A robot's hand holds a fan of cards under its thumb, the hand's one moving digit.

Datum: the thumb servo's axis as z; x toward the fingertips, y out of the palm.
- The servo's horn is 14 mm across with its top at z = 3.5, and has two M2 threads on a 9 mm circle, in line with x.
- The palm's cover lies below the thumb's root at z = 2.
- A foam pad, 15 mm across and 3 thick, is glued to the thumb and presses at x = 58, z = -5. At the servo's zero, squeezed by 1 mm, it would reach y = 19. The cards hold it 2.5 degrees open.
- The thumb opens to 45 degrees.
- The servo gives 0.3 N m, at most 1.1: 5 and 19 N at the pad.
- It should look like a gloved thumb.
- One a year.

It must look like a thumb and also fit a servo horn, and only one is wanted. Printing in tough white resin gives both in one piece, already in the glove's colour.

The body follows a curve from the horn out over the cards and tapers from 12 to 9.5 mm radius, with a domed tip and a ball at the root. On the palm side it is cut flat at y = 21. A 3 mm pad squeezed to 2 then reaches the required 19, and the flat gives it a full seat.

The root's underside is flat too, at z = 2.5, so it sweeps over the cover with a 0.5 mm gap. A recess 14.2 mm across and 1 mm deep centres it on the horn. Two M2 screws sit in wells above 3 mm floors. Their 5 mm length leaves 2 mm in the horn's thread, and the wells hide the heads.

The part in CadQuery (millimetres):

```python
"""Right thumb."""

import math
import cadquery as cq

PAD_T = 3
PAD_SQUEEZE = 1
MICRO_HORN_D, MICRO_HORN_Z, MICRO_PCD = 14, (0.5, 3.5), 9
CLEAR = {2: 2.4, 2.5: 2.9, 3: 3.4, 4: 4.5, 5: 5.5, 6: 6.6}
PRINT_GAP = 0.5
WELL_FLOOR = 3
THUMBS = [(42, 2, 36), (54, 18, 37), (76, 29, 33), (104, 27, 21)]
PINCHES = (100, 21, 22)
THUMB_R = (12, 9.5)
THUMB_ROOT_R = 13.5
THUMB_FLAT_R = 36
THUMB_SERVOS = (42, 2, 27)
THUMB_SOLE_R = 36
COVER_T = 2
THUMB_Z = COVER_T + PRINT_GAP


def sin(degrees):
    return math.sin(math.radians(degrees))


def cos(degrees):
    return math.cos(math.radians(degrees))


def limb(path, r0, r1):
    """A finger: round sections along a spline, tapering to a domed tip."""
    line = cq.Edge.makeSpline(path)
    end, way = line.positionAt(1), line.tangentAt(1)
    rings = [(line.positionAt(k / 9), line.tangentAt(k / 9), r0 + (r1 - r0) * k / 9) for k in range(10)]
    rings += [(end + way * (r1 * sin(a)), way, r1 * cos(a)) for a in (30, 55, 75)]
    wires, across = [], cq.Vector(0, -1, 0.3)
    for at, along, r in rings:
        across = (across - along * across.dot(along)).normalized()
        wires.append(cq.Workplane(cq.Plane(at, across, along)).circle(r).val())
    return cq.Workplane(obj=cq.Solid.makeLoft(wires))


def well(d, head):
    """The screws' holes, with wells for their heads above the floor."""
    places = cq.Workplane("XY", origin=(0, 0, MICRO_HORN_Z[1] + WELL_FLOOR)).polarArray(MICRO_PCD / 2, 0, 360, 2)
    return places.circle(d / 2).extrude(-WELL_FLOOR - 1).union(places.circle(head / 2).extrude(25, combine=False))


# the thumb's own coordinates start at its servo
servo = cq.Vector(*THUMB_SERVOS)
path = [cq.Vector(*p) - servo for p in THUMBS]

"""The flat of the thumb, in the thumb's own coordinates."""
pad_place = cq.Vector(*PINCHES) - servo + cq.Vector(0, PAD_T - PAD_SQUEEZE, 0)

ball = cq.Workplane("XY").sphere(THUMB_ROOT_R).rotate((0, 0, 0), (0, 0, 1), 90).translate(path[0])
flat = cq.Workplane("XZ", origin=pad_place.toTuple()).circle(THUMB_FLAT_R).extrude(30)
sole = cq.Workplane("XY", origin=(0, 0, -20)).circle(THUMB_SOLE_R).extrude(20 + THUMB_Z)
horn = cq.Workplane("XY").circle((MICRO_HORN_D + 0.2) / 2).extrude(MICRO_HORN_Z[1])

result = (
    limb(path, *THUMB_R)
    .union(ball)
    .cut(flat)
    .cut(sole)  # its root is flat where it passes over the palm cover
    .cut(horn)
    .cut(well(CLEAR[2], 4.4))
)
```
